Under the lifting plate of a mobile robot hangs a steel skirt on each side, and a finger between skirt and deck must not be crushed. This part closes the gap below the steel softly. Take heights down from the plate's underside and distances from the plate's centre line. The skirt's outer face is 143 mm out and 384 mm long, with corners of 4 mm outer radius. It returns inward to 91 mm at one end and to 129 mm at the other, and its steel ends at 42 mm. With the plate lowered, the deck is at 67 mm and has a well with walls about 151 mm out and a floor at 99 mm. The plate rises 70 mm. Two are fitted to each robot, 800 a year.

The steel stops 25 mm above the deck, so only something that folds may go lower. I use 2 mm EPDM sheet, die-cut as a flat strip and bent cold round the skirt's corners, where the adhesive holds it.

It is bonded to the skirt's outside from 8 mm down to the steel's edge, a 34 mm band. From there 38 mm hangs free, to 80 mm. With the plate lowered it reaches 13 mm into the well and stays 19 mm off the floor, so it never buckles in normal work. Its outer face is 145 mm out, about 6 mm from the well's wall.

The inner bend radius of 4 mm matches the skirt's corners. When the plate is raised the lip leaves the well; on the way down it gives way to a finger.

The model, in build123d:

```python
"""Skirt lip. Goes on down into the well, and folds away from a finger."""

from build123d import *

SKIRT_X = 145
SKIRT_L = 388
SKIRT_H = 80
SKIRT_T = 2
SKIRT_RETURNS = (54, 16)
LIP_T = 2
UP = (0, 0, 1)


def polygon(points, plane=Plane.XY):
    """A sketch through corners (u, v) or (u, v, radius)."""
    with BuildSketch(plane) as sketch:
        with BuildLine():
            Polyline(*[p[:2] for p in points], close=True)
        make_face()
        for p in points:
            if len(p) > 2:
                fillet(sketch.vertices().sort_by_distance((p[0], p[1], 0))[0], p[2])
    return sketch.sketch


def bent(path, t, r, plane):
    """The section of a sheet of thickness t that lies to the left of path, with square bends of inner radius r."""
    ways = [(Vector(b) - Vector(a)).normalized() for a, b in zip(path, path[1:])]
    lefts = [Vector(-w.Y, w.X) * t for w in ways]
    near, far = [path[0]], [tuple(Vector(path[0]) + lefts[0])[:2]]
    for k, p in enumerate(path[1:-1]):
        turns_left = ways[k].cross(ways[k + 1]).Z > 0
        near.append((*p, r + t if turns_left else r))
        far.append((*tuple(Vector(p) + lefts[k] + lefts[k + 1])[:2], r if turns_left else r + t))
    return polygon([*near, path[-1], tuple(Vector(path[-1]) + lefts[-1])[:2], *far[::-1]], plane)


def skirt_path(inset):
    """A long return at one end and a short one at the other."""
    x, y, (long, short) = SKIRT_X - inset, SKIRT_L / 2 - inset, SKIRT_RETURNS
    return [(SKIRT_X - long, -y), (x, -y), (x, y), (SKIRT_X - short, y)]


with BuildPart() as lip:
    extrude(bent(skirt_path(0), LIP_T, 2 * SKIRT_T, Plane.XY.offset(-SKIRT_H)), SKIRT_H - 4 * SKIRT_T, dir=UP)

result = lip.part
```
